Design the piece that holds a steel pull bar down on a sheet-steel shelf at the front of a power supply. People draw the unit out by this bar with up to 150 N, forward and parallel to the shelf.

Take the shelf's surface as zero height and the bar's centre as the origin. The bar is 47 mm long, 9.6 mm front to back, and its top is at 9.5 mm. At each end, from 18.8 mm outward, it reaches down to the shelf; between, its underside is at 4.5 mm. Keep the middle free for fingers. A clip round the bar's centre is 10.6 mm wide, reaches 6.5 mm to front and rear, and comes down to 1.7 mm.

The shelf offers two M3 threads, 54 mm apart, 13 mm behind the bar's centreline. Each runs up into a collar, 4 mm across, that stands 1 mm above the shelf. A rim stands 31.8 mm to the left of centre.

Warm exhaust air passes over it, and it sits beside a mains inlet, so it must not feed a flame. 100,000 a year.

The bar has feet at both ends, so the simplest holder is a cap over each end, screwed down. I mould both caps as one piece in PA6-GF30 V0: stiff, flame-retardant and made in one shot.

Each cap is a hollow post, 7.5 mm wide and 11 mm high, open below and toward the middle. Its walls are 1.4 mm and its roof 1.5 mm, which shuts the bar in against the shelf. With 1° of draft, the core draws straight down and no slide is needed.

A low sill, 4 mm high, joins the posts at the front. It is notched 11.4 mm wide for the clip, with 0.2 mm under the clip's foot.

A 2 mm thick screw ear stands behind each post. A pull tips the handle about its front edge, 19.5 mm ahead of the screws. Half the load at full bar height gives 75 x 9.5 / 19.5 = 37 N per screw, which is light for M3. The posts' front walls take the pull directly and need a load test.

CAD program (CadQuery, mm):

```python
"""Handle. Two hollow posts on a sill, with a screw ear behind each. The origin is the middle of its front edge."""

from math import radians, sqrt, tan
import cadquery as cq

T = 1
GAP = 0.2
M3 = 3
HANDLE_W = 50.6
HANDLE_H = 11
POST_W, POST_FOOT, POST_TOP, WALL = 7.5, 15.6, 13, 1.5
SILL_H, EAR_X, EAR_Y, EAR_D, EAR_T = 4, 27, 19.5, 7.6, 2
BAR_TOP = HANDLE_H - WALL
CLIP_W = 10.6
CLIP_FOOT = 1.7


def patch(x0, x1, y0, y1, z):
    return cq.Wire.makePolygon(
        [cq.Vector(x0, y0, z), cq.Vector(x1, y0, z), cq.Vector(x1, y1, z), cq.Vector(x0, y1, z)], close=True
    )


def post_section(inset, z, open_side):
    depth = POST_FOOT + (POST_TOP - POST_FOOT) * z / HANDLE_H
    draft = z * tan(radians(1))
    return patch(HANDLE_W / 2 - POST_W + draft - open_side, HANDLE_W / 2 - inset - draft, inset + draft, depth - inset, z)


post = cq.Workplane(obj=cq.Solid.makeLoft([post_section(0, z, 0) for z in (0, HANDLE_H)]))
post = post.faces(">Z").edges().fillet(0.7)

# the neck runs behind the whole post
neck_right = EAR_X + EAR_D / 2 - 2
neck_left = neck_right - (EAR_D + 3)
neck_meet = EAR_Y - sqrt((EAR_D / 2) ** 2 - (neck_right - EAR_X) ** 2)
ear = (
    cq.Workplane("XY")
    .moveTo(neck_left, POST_TOP)
    .lineTo(neck_right, POST_TOP)
    .lineTo(neck_right, neck_meet)
    .threePointArc((EAR_X, EAR_Y + EAR_D / 2), (EAR_X - EAR_D / 2, EAR_Y))
    .lineTo(neck_left, EAR_Y)
    .close()
    .extrude(EAR_T, taper=1)
)
screw_hole = cq.Solid.makeCone(
    (M3 + T + GAP) / 2, (M3 + T + 1.5 * GAP) / 2, EAR_T, pnt=cq.Vector(EAR_X, EAR_Y, 0)
)
hollow = cq.Solid.makeLoft([post_section(WALL - 0.1, z, 1) for z in (0, BAR_TOP)])
post = post.union(ear).cut(cq.Workplane(obj=screw_hole)).cut(cq.Workplane(obj=hollow))

sill = (
    cq.Workplane("XY")
    .rect(HANDLE_W - 2 * POST_W + 1, WALL - 0.1, centered=(True, False))
    .extrude(SILL_H, taper=1)
)
clip_z = CLIP_FOOT - GAP
clip_top = (CLIP_W + 0.8) / 2
clip_bottom = clip_top - (SILL_H - clip_z) * tan(radians(2))
clip = (
    cq.Workplane("XZ")
    .polyline([(-clip_bottom, clip_z), (clip_bottom, clip_z), (clip_top, SILL_H), (-clip_top, SILL_H)])
    .close()
    .extrude(2 * WALL, both=True)
)

result = sill.cut(clip).union(post).union(post.mirror("YZ"))
```
